This is the rear half of a three-pole 160 A, 415 V breaker's case; all live parts are built into it. Sizes in mm: z from the panel, x and y from the case centre, line end +y.
- Panel: four M4 screws on 35 x 126.
- Cover: seam at z 48, eight 2.9 screws at (±50, ±55), (±17.5, ±72).
- Poles: x 0, ±35. Terminal straps 21 wide, undersides z 20, bolts y ±72.5, on nuts 21 wide, 8 thick, tightened to 11 N m. One countersunk 2.9 x 16 screw holds each strap, at y ±61.3.
- Line straps: 18 wide inside y 65, down to z 8, y 30 to 52.5.
- Arc chutes: 19.6 wide, y 30 to 57.2, up to z 56.
- Live mechanism: centre pole, 35 wide, feet z 13; M3 screws from behind at x ±8, y −23.5 and 22.5, heads with washers 2.8 high, under 38 x 72 film.
- Crossbar: 12 journals, y −8, z 20. Trip bar: 4 journals, y −32, z 48.
- Releases: 25 wide, y −57.7 to −29, about 160 °C.
Clearance 8. Moulds open straight. 200,000 a year.

The case has to part three poles, stand heat and arcs, and leave a mould without slides. I chose compression-moulded BMC: it insulates and, as a thermoset, does not melt beside the hot releases.

Every front room opens forward with 0.6° of draft. A 36 mm centre room and 27 mm outer ones leave partitions of 35 − 31.5 = 3.5 mm at the seam. Slim bevels at the terminal mouths let the mould halves shut on each other at 3°.

The arc chambers' walls, about 2 mm thick, rise 8 mm past the seam, so gas does not blow straight into the joint. Collars carry the panel screws 6 mm past it, which lengthens the path to them from live parts.

The frame screws sit in wells 11 mm deep. Their heads end 11 − 2.8 = 8.2 mm inside the back, beneath a shallow recess for the film. Each terminal nut lies in a flat-sided pocket that stops it turning, behind two lips that stop it sliding out. Thick places are cored from the back.

The part in CadQuery (millimetres):

```python
"""Base."""

from math import radians, tan
import cadquery as cq

WIDTH, LENGTH, PITCH = 107, 165, 35
SEAM = 48
DECK = 66
DRAFT = 0.6
SHUT_OFF = 3
WALL = 2
PLAY = 0.2
FLOOR = 4
SUMP = 2.5
CENTRE_ROOM, SIDE_ROOM, ARC_ROOM, CHANNEL, ARM_SLOT = 36, 27, 20.4, 18.8, 7  # widths
ROOM_FROM, ROOM_TO, ARC_FROM, ARC_TO, ARC_TOP, ARC_WALL = -50, 27.5, 29.3, 57.8, 56, 2
LUG_Y, LUG_W = 59.3, 26  # for lugs and bars 25 wide that end 12.5 beyond the bolt
MOUNT_Y, MOUNT_HOLE, MOUNT_WELL, MOUNT_SEAT = 63, 5, 8.8, 54  # M4 panel screws on 35 x 126
SCREW_SEAT = 62
PILOT = 2.6
SIDE_SCREW_AT = (50, 55)
END_SCREW_Y = 72
SIDE_LUG = (1.6, 18)
SIDE_LUG_TOP = 59
LAPS = ((13.3, 28), (-21.7, 12.6), (-46, 20))  # ribs across the seam between poles: middle and length
FOOT_Z, FOOT_SEAT, COVER_SCREW_L, STRAP_SCREW_L, FILM, FILM_T = 13, 11, 22, 16, (38, 72), 0.25
STRAP_T = 3
HEATER_W = 12
PAD_W = 21
PAD_Z = 23
NOSE_W = 14.5
PAD_ROOM, NUT_GAP = PAD_W + 1.1, NOSE_W + 3
BOLT_Y = 72.5
NUT_T = 8
NUT_IN = 7.5
STRAP_SCREW_Y = 61.3
DROP_Y = 51
LOOP_Z = 8
TIP_Y = 40.5
FOOT_X = 8
FOOT_Y = (-23.5, 22.5)
PEDESTAL_L = 10.4
BAR_AT = -8 + 20j
JOURNAL = 12
HOLDER_W = 16
TRIP_AT = -32 + SEAM * 1j
TRIP_JOURNAL = 4
ROOT_AT = (3, 16)
YOKE_T = 4
YOKE_X = 8.5
RIVET_Y = -40


def four(x, y):
    return [(i * x, j * y) for j in (1, -1) for i in (-1, 1)]


def two(x, y):
    return [(-x, y), (x, y)]


def poles(*ys):
    return [(x, y) for y in ys for x in POLES]


POLES = (-PITCH, 0, PITCH)
PARTITION_T = PITCH - (CENTRE_ROOM + SIDE_ROOM) / 2
PARTITION_X = (CENTRE_ROOM + PARTITION_T) / 2
MOUNTS = four(PITCH / 2, MOUNT_Y)
SIDE_SCREWS, END_SCREWS = four(*SIDE_SCREW_AT), four(PITCH / 2, END_SCREW_Y)
FEET = [place for y in FOOT_Y for place in two(FOOT_X, y)]
STRAP_SCREWS = poles(STRAP_SCREW_Y, -STRAP_SCREW_Y)
YOKE_Y = -DROP_Y - (STRAP_T + YOKE_T) / 2


def slab(places, w, l, z0, z1, r=0):
    """Blocks of w x l at z0 that narrow by the draft toward z1."""
    outline = cq.Workplane(origin=(0, 0, z0)).pushPoints(places).rect(w - 2 * r, l - 2 * r)
    if r:
        outline = outline.offset2D(r)
    return outline.extrude(z1 - z0, taper=DRAFT)


def groove(places, w, l, z0, z1, r=0):
    """Cuts of w x l at z0 that widen by the draft toward z1."""
    more = abs(z1 - z0) * tan(radians(DRAFT))
    return slab(places, w + 2 * more, l + 2 * more, z1, z0, r and r + more)


def mouths(places, angle, w, z0, z1):
    """Mouths of notches that are w wide at z0 and open toward +y, turned by the angle. A slim bevel, which runs out
    at z1, leans their edges so that the mould's halves shut on each other at SHUT_OFF"""
    inset, lean = (abs(z1 - z0) * tan(radians(slope)) for slope in (DRAFT, SHUT_OFF))
    outlines = []
    for z, x, y, end in ((z0, w / 2 - inset + lean, 0, 6 + lean), (z1, w / 2 - inset, -inset, 6)):
        points = [(x - WALL, y - WALL), (x, y), (x, end), (-x, end), (-x, y), (WALL - x, y - WALL)]
        outlines.append(cq.Wire.makePolygon([cq.Vector(px, py, z) for px, py in points], close=True))
    wedge = cq.Solid.makeLoft(outlines, True)
    turn = cq.Location((0, 0, 0), (0, 0, 1), angle)
    return cq.Workplane().pushPoints(places).eachpoint(lambda place: wedge.moved(place * turn))


def post(places, d, z0, z1, slope=DRAFT):
    """Round bosses or cored holes, d across at z0."""
    return cq.Workplane(origin=(0, 0, z0)).pushPoints(places).circle(d / 2).extrude(z1 - z0, taper=slope)


def cross(point, d, length):
    """Holes or journals along x."""
    return cq.Workplane("YZ").moveTo(point.real, point.imag).circle(d / 2).extrude(length / 2, both=True)


def end_grooves(z):
    """The grooves that base and middle cover share, from the seam to z."""
    return (
        groove(four(PITCH / 2, LENGTH / 2 - 3.8), 4.2, 4, SEAM, z, 1.8)  # keyholes for phase barriers
        .union(groove(four(PITCH / 2, LENGTH / 2), 2.4, 6, SEAM, z))
        .union(groove(four(WIDTH / 2, LENGTH / 2 - 3.7), 3.4, 2.4, SEAM, z, 1.1))  # grooves for terminal shrouds
        .union(groove(four(WIDTH / 2, LENGTH / 2), 2, 7, SEAM, z))
    )


def chambers(z):
    middle, length = (ROOM_FROM + ROOM_TO) / 2, ROOM_TO - ROOM_FROM
    centre = slab([(0, middle)], CENTRE_ROOM, length, SEAM, z, 1)
    return centre.union(slab(two(PITCH, middle), SIDE_ROOM, length, SEAM, z, 1))


def terminal_rooms(w, y, z, r=0):
    end = LENGTH / 2 + 4
    middle = (y + end) / 2
    return slab(poles(middle, -middle), w, end - y, SEAM, z, r)


def run(w, y0, y1):
    """Places, width and length of a block in each pole, from y0 to y1."""
    return poles((y0 + y1) / 2), w, abs(y1 - y0)


def base_rooms():
    under = PAD_Z - STRAP_T
    rooms = (
        chambers(FLOOR)
        .union(slab(*run(HOLDER_W + 2, -16, 4), FLOOR, SUMP, 1))  # under the contact springs
        .union(slab(*run(ARC_ROOM, ARC_FROM, ARC_TO), SEAM, PAD_Z))
        .union(slab(*run(ARM_SLOT, ROOM_TO - 2, ARC_FROM + 2), SEAM, under))
        .union(slab(*run(CHANNEL + 0.6, ARC_FROM, DROP_Y + 2.2), SEAM, LOOP_Z))  # beds of the straps
        .union(slab(*run(CHANNEL + 0.6, DROP_Y, DROP_Y + 5), SEAM, under - 3.5))
        .union(slab(*run(CHANNEL, DROP_Y, BOLT_Y), SEAM, under))
        .union(slab(*run(PAD_ROOM, -DROP_Y, -BOLT_Y), SEAM, under))
        .union(terminal_rooms(LUG_W, LUG_Y, PAD_Z, 0.5))
        # lips at its corners trap the nut
        .union(slab(poles(BOLT_Y, -BOLT_Y), PAD_ROOM, 2 * NUT_IN + 1.2, SEAM, under - NUT_T, 0.8))
        .union(terminal_rooms(PAD_ROOM, BOLT_Y, under - NUT_T / 2))
        .union(terminal_rooms(NUT_GAP, BOLT_Y, under - NUT_T))
    )
    for w, z in ((LUG_W, PAD_Z), (PAD_ROOM, under - NUT_T / 2), (NUT_GAP, under - NUT_T)):
        rooms = rooms.union(mouths(poles(LENGTH / 2), 0, w, SEAM, z))
        rooms = rooms.union(mouths(poles(-LENGTH / 2), 180, w, SEAM, z))
    return (
        rooms.union(post(poles(BOLT_Y, -BOLT_Y), 10, under - NUT_T, FLOOR))
        .union(slab(poles(YOKE_Y + 7), 2 * (YOKE_X + YOKE_T) + 1.6, 19.6, SEAM, FLOOR, 7))
        .union(slab(poles(YOKE_Y), HEATER_W, YOKE_T + 3.6, SEAM, ROOT_AT[1] - 2.5, 1))
        .union(post(poles(RIVET_Y), 6.4, FLOOR, FLOOR - 2))
        .union(post(STRAP_SCREWS, PILOT, under, PAD_Z - STRAP_SCREW_L - 1))
        .union(post(SIDE_SCREWS + END_SCREWS, PILOT, SEAM, SCREW_SEAT - COVER_SCREW_L - 1))
        .union(slab([(0, BAR_AT.real)], 2 * PITCH, JOURNAL + 1.4, SEAM, BAR_AT.imag))  # saddles
        .union(cross(BAR_AT, JOURNAL + 0.3, 1.5 * PITCH))
        .union(cross(TRIP_AT, TRIP_JOURNAL + 0.3, 2 * PITCH))
        .cut(slab([(0, FOOT_Y[1])], CENTRE_ROOM + 1, PEDESTAL_L, FLOOR, FOOT_Z))  # under the frame's feet
        # parted and rounded for the braids
        .cut(slab(two(FOOT_X + 4, FOOT_Y[0]), PEDESTAL_L + 8, PEDESTAL_L, FLOOR, FOOT_Z, 5))
    )


base = slab([(0, 0)], WIDTH, LENGTH, SEAM, 0).cut(end_grooves(0)).cut(base_rooms())

# the arc chambers' walls rise past the seam, and shield it and the mechanism
walls = slab(*run(ARC_ROOM + 2 * ARC_WALL, ROOM_TO, LUG_Y), SEAM, ARC_TOP)
for w, y0, y1 in ((ARC_ROOM, ARC_FROM, ARC_TO), (ARM_SLOT, 0, TIP_Y), (CHANNEL, TIP_Y, BOLT_Y)):
    walls = walls.cut(groove(*run(w, y0, y1), SEAM, ARC_TOP))
walls = walls.union(slab(two(7.5, (ROOM_TO + ARC_FROM) / 2), 7.4, ARC_FROM - ROOM_TO - PLAY, ARC_TOP, DECK))
base = base.union(walls)

for y, length in LAPS:
    base = base.union(slab(two(PARTITION_X + 0.85, y), 1.6, length, SEAM, SEAM + 2.5))
base = base.union(slab(two((WIDTH - SIDE_LUG[0]) / 2, 0), *SIDE_LUG, SEAM, SIDE_LUG_TOP))
base = base.union(post(MOUNTS, MOUNT_WELL - 0.6, SEAM, MOUNT_SEAT))  # collars take the panel screws across the seam
for z in (0, MOUNT_SEAT):
    base = base.cut(post(MOUNTS, MOUNT_HOLE, SEAM, z, -DRAFT))

result = (
    base.cut(post(FEET, 7.6, 0, FOOT_SEAT))  # wells for the live frame screws, shut by the back insulator
    .cut(post(FEET, 3.4, FOOT_SEAT, FOOT_Z))
    .cut(slab([(0, 0)], FILM[0] + 1, FILM[1] + 1, 0, FILM_T + 0.1, 3.5))
    .cut(slab(two(PITCH / 2, 47), 6, 18, 0, SEAM - 12, 2))  # coring
    .cut(slab(poles(LENGTH / 2, -LENGTH / 2), PAD_W, 1.8, 0, 10.5))  # panels under the terminals
)
```
